Two of these hold a cross slide in the round body of a jig grinding attachment, one along each side, while letting it travel 10 mm; 200 a year are needed. Measured from the slide's centre plane, its neck reaches 27 mm and its wings 33.5 mm, with the wings' front faces level with the 148 mm body's front face, where three M6 threads, 12 mm deep, sit at 64 mm radius, one square to the travel and one 45° to each side. The spindle carrier, 80 mm across, passes 12.5 mm ahead of that face and a 112 mm drum 17 mm ahead, both moving with the slide. With the nose down, each keeper bears up to half of the 7.3 kg that the slide and all it carries weigh, 36 N, and 20 N at the tool, 199 mm ahead, adds 20 x 199 / 61 = 65 N, besides the gib's preload; grit is about.

Wing and body are level, so one flat face can bear on both. That face is ground after milling, and no step has to be matched to the slide.

Each keeper is a segment of the body's 148 mm circle, with its straight edge 27.5 mm from the centre plane. It clears the neck by 0.5 mm and overlaps the wing by 6 mm along its length. Load and support lie close together, so the 101 N hardly bends it.

The carrier sets the thickness: 12 mm leaves it 0.5 mm. The M6 heads are 6 mm high, and on the surface they would meet the drum at full offset, so they sit in counterbores 6.5 mm deep with 5.5 mm of steel below.

I mill the pieces from flat 42CrMo4 bar, as the outline is simple and 200 a year would not repay a tool. They are blackened against rust.

CAD program (CadQuery, mm):

```python
"""Keeper.

X runs along the travel, and Y = 0 is the slide's centre plane. Z = 0 is the nose of the
grinding head, 193 mm ahead of the body's front face, and Z rises toward the body.
"""

from math import cos, radians, sin
import cadquery as cq

BODY_D = 148
KEEPER_Z = 181
BODY_Z = 193
NECK_Y = 27
GAP = 0.5
KEEPER_SCREW_R, KEEPER_ANGLES = 64, (45, 90, 135)
KEEPER_HOLE_D, KEEPER_CBORE_D, KEEPER_CBORE_DEPTH = 6.6, 11, 6.5


def polar(r, angle):
    return r * cos(radians(angle)), r * sin(radians(angle))


KEEPER_HOLE_AT = [polar(KEEPER_SCREW_R, a) for a in KEEPER_ANGLES]

thickness = BODY_Z - KEEPER_Z
base = cq.Workplane("XY", origin=(0, 0, KEEPER_Z))

# Disc segment beyond the neck
neck_side = cq.Workplane("XY", origin=(-BODY_D, -BODY_D, KEEPER_Z)).box(
    2 * BODY_D, BODY_D + NECK_Y + GAP, thickness, centered=False
)
part = base.circle(BODY_D / 2).extrude(thickness).cut(neck_side)

# Screw holes, counterbored from below
holes = base.pushPoints(KEEPER_HOLE_AT).circle(KEEPER_HOLE_D / 2).extrude(thickness)
cbores = base.pushPoints(KEEPER_HOLE_AT).circle(KEEPER_CBORE_D / 2).extrude(KEEPER_CBORE_DEPTH)

result = part.cut(holes).cut(cbores)
```
